Rod end for the small air cylinder that swings a robot's leg.

- Datum: the axis of the steel pin that it turns on, 7.97 mm in diameter. The pin leaves 12 mm between a lever's top and its own head.
- The cylinder's rod comes in square to the pin. It has an M8 thread 20 mm long, on which a 4 mm jam nut also sits. The nut's face is 28 mm from the pin's axis.
- A side plate turns with the pin. Its face lies 9.8 mm from the pin's axis and ends 9 mm from it toward the cylinder. At the end of travel the rod leans 17.6° toward this plate.
- Force: up to 188 N, reversing at each step.
- Movement: about 31° back and forth, slowly.
- It gets no regular greasing, and dust is common.
- Eight a year.

The joint moves slowly under a small load, so the eye can be its own bearing. I mill it from phosphor bronze and ream the hole to 8.03 mm, 0.06 mm over the pin. This bronze does not lubricate itself, so hole and pin must be greased when they are put together. Without regular greasing, dust will still wear the hole in time; the eye is then replaced. Pressure is 188 / (8 × 11) = 2.1 MPa on the length between the chamfers. A separate bush would need a 10 mm seat and a fatter eye beside the plate.

The eye is 11.8 mm thick, which leaves 0.2 mm of play under the pin's head. It is 6 mm to each side of the rod's line. At the end of travel the plate's edge lies 9.8 cos 17.6° − 9 sin 17.6° = 6.6 mm from that line, so only 0.6 mm is left. There is 2 mm of metal each side of the pin: 188 N on 47 mm² is 4 MPa.

The M8 hole is 18 mm deep and takes the 16 mm of thread that the nut leaves free. It stops 6 mm short of the pin's hole.

The part in CadQuery (millimetres):

```python
"""Swing eye."""

import cadquery as cq

LEAD_IN = 0.4
SWING_EYE = dict(reach=28, radius=6, thick=11.8, hole=8.03, thread=8, tap=18)


def mouths(piece, diameter):
    """The rims of the piece's holes of that diameter."""
    return piece.edges("%CIRCLE").filter(lambda e: e.IsClosed() and abs(2 * e.radius() - diameter) < 0.01)


def rod_eye(reach, radius, thick, hole, thread, tap):
    """The pin's hole is the origin; the rod screws in from -x."""
    eye = (
        cq.Workplane("XY")
        .moveTo(0, radius)
        .lineTo(-reach, radius)
        .lineTo(-reach, -radius)
        .lineTo(0, -radius)
        .threePointArc((radius, 0), (0, radius))
        .close()
        .extrude(thick / 2, both=True)
    )
    eye = eye.cut(cq.Workplane("XY").circle(hole / 2).extrude(thick, both=True))
    eye = mouths(eye, hole).chamfer(LEAD_IN)
    bore = cq.Workplane("YZ", origin=(-reach, 0, 0)).circle(thread / 2).extrude(tap)
    return eye.cut(bore)


result = rod_eye(**SWING_EYE)
```
